Scissor arms in a pallet truck's fork hinge on short pins that stand out from a steel block, and one pin should suit two places. Measured outward from the block's flank, the fixed pivot has a 9 mm plate, a loose spacer up to 24.7 mm and an arm with its flanged bush from 24.7 to 37.7 mm. On the moving carriage there is a 9 mm bar, a bronze roller from 9.5 to 21.2 mm and the arm from 21.2 to 34.2 mm. Bushes, roller and seats are all 16 mm, and the blocks allow blind bores up to 18 mm deep. The arm pulls sideways with about 4 kN, turns through 32 degrees at each lift and must not slide off. With eight in a truck, 2,400 are needed a year.

One length of 54 mm serves both places: it sits 13.7 mm deep at the fixed pivot and 17.2 mm deep in the carriage. The first 21 mm are ground to 16.03 mm for a press fit through the block and into the plate or bar. The rest is 15.97 mm and runs in bush and roller.

Both places load the stub alike. The press fit ends inside the plate or bar, and beyond it the pin has 0.03 mm of play in the hole. From there to the arm's middle is about 24 mm, so 4 kN gives 96 N·m, and over 402 mm³ that is 239 MPa. Plain mild steel, with a yield point of 235 MPa, would yield, and a bush needs a hard journal anyway. The stub is therefore turned from 42CrMo4, hardened and ground.

A groove of 15.2 mm near the outer end takes a standard 16 mm circlip that keeps the arm on. The inner end is tapered over 1 mm to start the press fit.

CAD program (FreeCAD, mm):

```python
"""Pivot stub.

Z runs outward from the inner end, at z = 0; the block's flank is at z = 13.7 at the fixed pivot and at z = 17.2 in the carriage.
"""

import FreeCAD as App
import Part
from FreeCAD import Vector

PIN_RUN = 15.97
PIN_PRESS = 16.03
STUB_L = 54
STUB_SEAT = 21
GROOVE_D, GROOVE_W, PIN_END = 15.2, 1.1, 2.6  # DIN 471 16 x 1


def turned(*points):
    """A piece revolved about Z from (diameter, z) corners."""
    corners = [Vector(d / 2, 0, z) for d, z in points]
    profile = Part.Face(Part.makePolygon(corners + corners[:1]))
    return profile.revolve(Vector(0, 0, 0), Vector(0, 0, 1), 360)


def clip_end(z, way=1):
    """Corners of a pin's end at z, with its circlip groove, in the order of travel toward the end."""
    root = z - way * (PIN_END - 0.1)
    return [(PIN_RUN, root), (GROOVE_D, root), (GROOVE_D, root + way * GROOVE_W), (PIN_RUN, root + way * GROOVE_W), (PIN_RUN, z - way * 0.3), (PIN_RUN - 0.6, z), (0, z)]


result = turned((0, 0), (PIN_PRESS - 2, 0), (PIN_PRESS, 1), (PIN_PRESS, STUB_SEAT), (PIN_RUN, STUB_SEAT), *clip_end(STUB_L))
Part.show(result)
```
